Behind the doors of a container power pack lies a service niche, and this panel separates it from the engine room. It stands on the floor and reaches a lintel 2,360 mm higher, in an opening about 1,130 mm wide; the niche is 275 mm deep. The panel carries two electric boxes of up to 30 kg and a radio cradle, each fixed at two points 300 mm apart. It also takes five 100 mm gauges, nine hose couplings with threads of 48 (two), 36 (six) and 22 mm, and five fittings of 22 mm. Cables from both boxes pass through. Two gas springs of 1,500 N each hold up the niche's upper door; their feet are welded to the insides of the panel's two sides, 1,655 mm above the floor and 240 mm in front of the back. One a rig, eight a year.

A wall with some thirty openings and little load is a job for laser-cut, folded sheet. I use 3 mm S235 and fold both sides forward by 275, so one piece forms the niche's back and cheeks. The folds also stiffen the tall back, which hoses tug at. The cheeks take the gas springs as well: these push along the sheet, only 21 from its face, so they bend it little. The clear width is 1,105, and the inside bend radius is 4.

All openings are cut in the flat, so their positions don't depend on drilling. Coupling holes are 0.5 larger than their threads. Because the sizes differ, a large coupling can't go into a small hole. The 22 mm fittings get holes of 22.5.

Each box has two 12 mm bolt holes and a 70 mm cable hole, so its wiring goes straight through the wall behind it. The cradle has two bolt holes only. Edges are broken by 0.3, since hands work here.

The part in build123d (millimetres):

```python
"""Niche panel."""

import math
from build123d import *

Z = Vector(0, 0, 1)
EDGE_BREAK = 0.3  # cut edges that a hand meets are dressed to this before welding and painting
BUTTON_HOLE = 22.5
BUTTON_D = 22
BOX_BOLT_PITCH = 300
CABLE_PORT = (0, -130, 60)
PACK_L = 2991
FITTING = (162, 178, 118)  # ISO 1161
FLOOR_Z = 135
FLOOR_T = 10
FLOOR_TOP = FLOOR_Z + FLOOR_T
LINTEL_Z = 2505
JAMB, JAMB_YS = (100, 50), (228, 1622)
DOOR_R = 4
DOOR_GAP = 5
NICHE_Y = JAMB_YS[1] + JAMB[0] / 2
NICHE_W = PACK_L - FITTING[1] - NICHE_Y - 2 * DOOR_GAP
NICHE_T = 3
NICHE_DEPTH = 275
NICHE_CLEAR = NICHE_W - 26
NICHE_MID = NICHE_Y + DOOR_GAP + NICHE_W / 2
CONTROL_AT = (2530, 1810)
CABINET_AT = (2540, 1085)
GAUGES, GAUGE_HOLE = [(2190, 1490), (2035, 1490), (2190, 1340), (2035, 1340), (1900, 1420)], 100
TEST_POINTS = [(y, 1245) for y in (2190, 2035, 1945)]
COUPLINGS = [(y, z) for z in (980, 780, 470) for y in (2250, 2110, 1970)]
MAIN_COUPLING, SMALL_COUPLING, LEAKAGE_COUPLING, WATER_COUPLING, CLAW_COUPLING = (48, 64, 48), (36, 48, 36), (BUTTON_D, 32, 24), (36, 42, 30), (36, 60, 40)
COUPLING_THREADS = [size[0] for size in [MAIN_COUPLING] * 2 + [SMALL_COUPLING] * 4 + [LEAKAGE_COUPLING, WATER_COUPLING, CLAW_COUPLING]]
SOCKETS = [(2180, 620), (2040, 620)]
RADIO = (320, 200, 150)
RADIO_AT = (2560, 380)
CRADLE_BOLT_Y = -RADIO[1] / 2 - 20


class Outline(BaseSketchObject):
    """A face through corners (x, y), or (x, y, radius) where they are rounded."""

    def __init__(self, *corners, mode=Mode.ADD):
        face = Face(Wire.make_polygon([corner[:2] for corner in corners]))
        for x, y, *radius in corners:
            if radius:
                face = face.fillet_2d(radius[0], [face.vertices().sort_by_distance((x, y, 0))[0]])
        super().__init__(face if face.normal_at().Z > 0 else -face, mode=mode)


class Strip(Outline):
    """The section of a folded sheet: it lies to the left of the line through the points."""

    def __init__(self, points, thickness, radius):
        ways = [(Vector(b) - Vector(a)).normalized() for a, b in zip(points, points[1:])]
        right, left = [], []
        for point, a, b in zip(points, ways[:1] + ways, ways + ways[-1:]):
            other = Vector(point) + Z.cross(a + b) * (thickness / (1 + a.dot(b)))
            turn = a.cross(b).Z
            right.append((*point, radius + thickness * (turn > 0)) if abs(turn) > 1e-9 else point)
            left.append((other.X, other.Y, radius + thickness * (turn < 0)) if abs(turn) > 1e-9 else (other.X, other.Y))
        super().__init__(*right, *left[::-1])


def sharp_edges(part, smallest_hole):
    """The sharp outside edges of a cut piece, with the mouths of holes from that diameter up."""
    normals = {}
    for face in part.faces():
        for edge in face.edges():
            if not edge.is_closed or round(edge.length / math.pi) >= smallest_hole:
                normals.setdefault(edge, []).append(face.normal_at(edge @ 0.5))
    return [edge for edge, ways in normals.items() if ways[0].cross(ways[-1]).dot(edge % 0.5) > 0.75]


def edges_broken(as_cut, smallest_hole=20):
    """Adds the edge break as a piece's last feature; as_cut gives the piece as it leaves the machines."""
    def dressed():
        with BuildPart() as piece:
            add(as_cut())
            chamfer(sharp_edges(piece.part, smallest_hole), EDGE_BREAK)
        return piece.part

    dressed.as_cut = as_cut
    return dressed


@edges_broken
def make_niche_panel():
    with BuildPart() as piece:
        with BuildSketch():
            Strip([(-NICHE_DEPTH, NICHE_CLEAR / 2), (0, NICHE_CLEAR / 2), (0, -NICHE_CLEAR / 2), (-NICHE_DEPTH, -NICHE_CLEAR / 2)], NICHE_T, DOOR_R)
        extrude(amount=LINTEL_Z - FLOOR_TOP)
        with BuildSketch(Plane.YZ), Locations((-NICHE_MID, -FLOOR_TOP)):
            with Locations(*GAUGES):
                Circle(GAUGE_HOLE / 2)
            for spot, thread in zip(COUPLINGS, COUPLING_THREADS):
                with Locations(spot):
                    Circle(thread / 2 + 0.25)
            with Locations(*SOCKETS, *TEST_POINTS):
                Circle(BUTTON_HOLE / 2)
            with Locations(CONTROL_AT, CABINET_AT):
                with GridLocations(BOX_BOLT_PITCH, 0, 2, 1):
                    Circle(12 / 2)
                with Locations(CABLE_PORT[:2]):
                    Circle(CABLE_PORT[2] / 2 + 5)
            with Locations(RADIO_AT), Locations((0, CRADLE_BOLT_Y)), GridLocations(BOX_BOLT_PITCH, 0, 2, 1):
                Circle(12 / 2)
        extrude(amount=NICHE_T, mode=Mode.SUBTRACT)
    return piece.part


result = make_niche_panel()
```
